- Clamps the outer ring of a servo motor's rear bearing, so that the shaft can't move along its axis and disturb the encoder behind it.
- Datum: shaft axis and the bearing's front face.
- Bearing: 35 mm outside; its inner ring, 21.4 mm across, turns at 3,000 rpm.
- The housing's rim round the bearing lies 0.2 mm behind the datum.
- Three M3 screws come through the housing from the rear, at radius 21.5 and 15, 135 and 255 degrees. Their tips end 2.8 mm in front of the datum. The fitter can't see this part while driving them.
- A brake begins 3.3 mm in front of the datum.
- A housing post about 6.2 mm wide stands at 315 degrees, from radius 27.5 outward. Room: 50.4 mm across, but out to radius 32.8 for 10 mm either side of that post. No wall stands at the 50.4 mm to centre this part.
- Pull on the shaft: 147 N forward.
- 30,000 a year, inside a sealed motor.

The screws arrive from behind, so the threads have to be in this plate, and they must find their screws unseen. That settles its shape: a ring with a fork. The fork's 6.8 mm slot straddles the housing's post and turns the three M3 threads toward their screws.

The fork doesn't centre the plate, though. The plate can slide 0.9 mm outward along the post and swing a little on it, while the screws have only 0.2 mm of play in the housing's 3.4 mm holes, so the threads can miss them. Before the housing goes on, two M3 guide rods 40 mm long are therefore screwed into the plate from behind. They pass through the housing's holes and hold the plate in line until the first screw has caught; then screws replace them.

Flat DC01, 3 mm thick, is blanked from strip, zinc plated and then tapped, so that plating doesn't fill the threads. Three millimetres nearly fills the 3.3 mm before the brake and gives the screws 2.8 mm of thread, over five turns.

The ring is 50 mm outside and 30 mm inside. It overlaps the bearing's outer ring by 2.5 mm and stays 4.3 mm clear of the turning inner ring.

The plate meets the bearing 0.2 mm before it would meet the housing's rim. Tightening the screws bends it into that gap, so it presses on the bearing and not on the housing.

The part in CadQuery (millimetres):

```python
"""Bearing retainer. Its fork straddles a post of the housing, which turns its three M3 threads toward the screws; guide rods centre it."""

from math import cos, radians, sin
import cadquery as cq

RETAINER_D = 50
RETAINER_BORE = 30
RETAINER_T = 3
FORK_R, FORK_W, FORK_SLOT, FORK_CORNER = 31.5, 16, 6.8, 1.5
REAR_SCREW_R = 21.5
BRAKE_SCREW_R = 31
POST_ANGLE = 75
SPACER_ANGLE = 15


def polar(r, angle):
    return r * cos(radians(angle)), r * sin(radians(angle))


def three(r, angle):
    return [polar(r, angle + 120 * k) for k in range(3)]


RETAINER_SCREW_AT = three(REAR_SCREW_R, SPACER_ANGLE)


def fork_notch():
    return BRAKE_SCREW_R - 1, POST_ANGLE + 240, FORK_SLOT


def notch(r, angle, width):
    """A notch from the rim of a plate in to the given r."""
    return (
        cq.Workplane("XY")
        .center(r + 5, 0)
        .slot2D(10 + width, width)
        .extrude(RETAINER_T)
        .rotate((0, 0, 0), (0, 0, 1), angle)
    )


fork = (
    cq.Workplane("XY")
    .box(FORK_R, FORK_W, RETAINER_T, centered=(False, True, False))
    .edges("|Z")
    .fillet(FORK_CORNER)
    .rotate((0, 0, 0), (0, 0, 1), POST_ANGLE + 240)
)

plate = (
    cq.Workplane("XY")
    .circle(RETAINER_D / 2)
    .extrude(RETAINER_T)
    .union(fork)
    .cut(cq.Workplane("XY").circle(RETAINER_BORE / 2).extrude(RETAINER_T))
    .cut(notch(*fork_notch()))
    .cut(cq.Workplane("XY").pushPoints(RETAINER_SCREW_AT).circle(3 / 2).extrude(RETAINER_T))
)

result = plate
```
